A servo motor's stator has nine teeth that are wound one by one and then closed into a ring. Design the sheet that, stacked 44.1 mm high, makes one tooth.

- Ring: bore 30 mm, outside 50.06 mm, shrunk into a housing. Each tooth takes 40° and must line up with the next.
- The six-pole rotor turns at up to 8,000 rpm and puts about 0.8 T into the air gap.
- Coil: 96 turns of wire, 0.39 mm over its enamel, with 0.2 mm of insulation round it.
- An insulating cap on each end of the stack has two 1.15 mm pegs, 2.1 mm either side of the tooth's centre line and 22.8 mm from the motor's axis.
- A 2.5 mm pin stands out of the housing to 24.0 mm from the axis, on the centre line of one tooth. All teeth are alike.
- The stack must be handled as one piece before winding.
- About 22.5 million sheets a year.

The flux turns at 8,000 / 60 × 3 = 400 Hz, so I take thin, low-loss sheet, M270-35A at 0.35 mm, stamped in a progressive die.

A tooth gathers 0.8 T over 10.5 mm of bore. A shank of 5.6 mm carries that at 1.5 T. Half of it goes each way through the yoke, which is 2.9 mm at the joints, about 1.45 T. The shoe is 8.8 mm wide and leaves 1.5 mm to the next one. Between shoe and yoke there are 5.1 mm, or nearly 20 mm² a side. Inside the insulation a little under 16 are left; the wires, counted as squares, need 15.

Each joint has a shallow tongue on one side and a groove on the other, 0.45 mm high, so the ring lines itself up. Two half-sheared pegs, 1.4 mm across, lock each sheet to the next in the die. The last of a stack's 126 sheets is pierced there instead, so that it parts from the next stack and leaves a flat end for the cap; `last = True` in the model gives that sheet.

A 2.6 mm groove in the back takes the housing's pin, and two 1.2 mm holes the caps' pegs. Corners round shank and shoe have 0.3 mm for the punch's sake.

The model, in FreeCAD:

```python
"""Tooth lamination."""

import math
import FreeCAD as App
import Part
from FreeCAD import Vector

SIDE = 58
HALF = SIDE / 2
STATOR_BORE = 50
TEETH = 9
TOOTH_PITCH = 360 / TEETH
SHEET_T = 0.35
INTERLOCK_D, INTERLOCK_H, INTERLOCK_GRIP = 1.4, 0.2, 0.02  # half-sheared pegs, by which the die locks each sheet to the next
STATOR_D, STATOR_INNER = STATOR_BORE + 0.06, 30  # a shrink fit that is still tight with the housing at 110 C
TOOTH_W, SHOE_W, SHOE_Y, YOKE_Y = 5.6, 8.8, 15.7, 20.8
TONGUE, PUNCH_R = 0.45, 0.3
TOOTH_INTERLOCKS = [(0, 17), (0, 20.6)]
STATOR_PIN_D = 2.5
STATOR_PIN_L = 5
BACK_GROOVE_W, BACK_GROOVE_Y = STATOR_PIN_D + 0.1, HALF - STATOR_PIN_L - 0.1
PEG_HOLE = 1.2
PEGS = [(side * 2.1, 22.8) for side in (-1, 1)]


def tooth_outline():
    """One tooth along y: shoe, shank and its share of the yoke, with a tongue at one end, a groove at the other, and the stator pin's groove in its back."""
    root, back = YOKE_Y / math.cos(math.radians(TOOTH_PITCH / 2)), STATOR_D / 2
    joint = [Vector(0, root, 0), Vector(TONGUE, (root + back) / 2, 0), Vector(0, back, 0)]
    right, left = (
        [App.Rotation(Vector(0, 0, 1), side * TOOTH_PITCH / 2).multVec(p) for p in joint]
        for side in (-1, 1)
    )
    tip = math.sqrt((STATOR_INNER / 2) ** 2 - (SHOE_W / 2) ** 2)
    flank = [(SHOE_W / 2, tip), (SHOE_W / 2, SHOE_Y), (TOOTH_W / 2, SHOE_Y), (TOOTH_W / 2, YOKE_Y)]
    right_side = [Vector(x, y, 0) for x, y in flank] + right
    left_side = [Vector(-x, y, 0) for x, y in flank] + left
    left_side.reverse()
    back_arc = Part.Arc(right_side[-1], Vector(0, back, 0), left_side[0]).toShape()
    bore_arc = Part.Arc(left_side[-1], Vector(0, STATOR_INNER / 2, 0), right_side[0]).toShape()
    wire = Part.Wire(
        Part.makePolygon(right_side).Edges + [back_arc] + Part.makePolygon(left_side).Edges + [bore_arc]
    )
    groove = Part.makePlane(BACK_GROOVE_W, BACK_GROOVE_W, Vector(-BACK_GROOVE_W / 2, BACK_GROOVE_Y, 0))
    return Part.Face(wire).cut(groove).Faces[0]


sheet = tooth_outline().extrude(Vector(0, 0, SHEET_T))

# upright edges of the shoe, the shank and the back groove
corners = [
    e for e in sheet.Edges
    if abs(e.CenterOfMass.z - SHEET_T / 2) < 0.01 and abs(e.CenterOfMass.x) < SHOE_W / 2 + 0.01
]
sheet = sheet.makeFillet(PUNCH_R, corners)

for x, y in PEGS:
    sheet = sheet.cut(Part.makeCylinder(PEG_HOLE / 2, SHEET_T + 2, Vector(x, y, -1)))

interlocks = TOOTH_INTERLOCKS
last = False

for x, y in interlocks:
    if not last:
        sheet = sheet.fuse(
            Part.makeCylinder((INTERLOCK_D + INTERLOCK_GRIP) / 2, SHEET_T + INTERLOCK_H, Vector(x, y, 0))
        )
    sheet = sheet.cut(Part.makeCylinder(INTERLOCK_D / 2, SHEET_T if last else INTERLOCK_H, Vector(x, y, 0)))

result = sheet.removeSplitter()
Part.show(result)
```
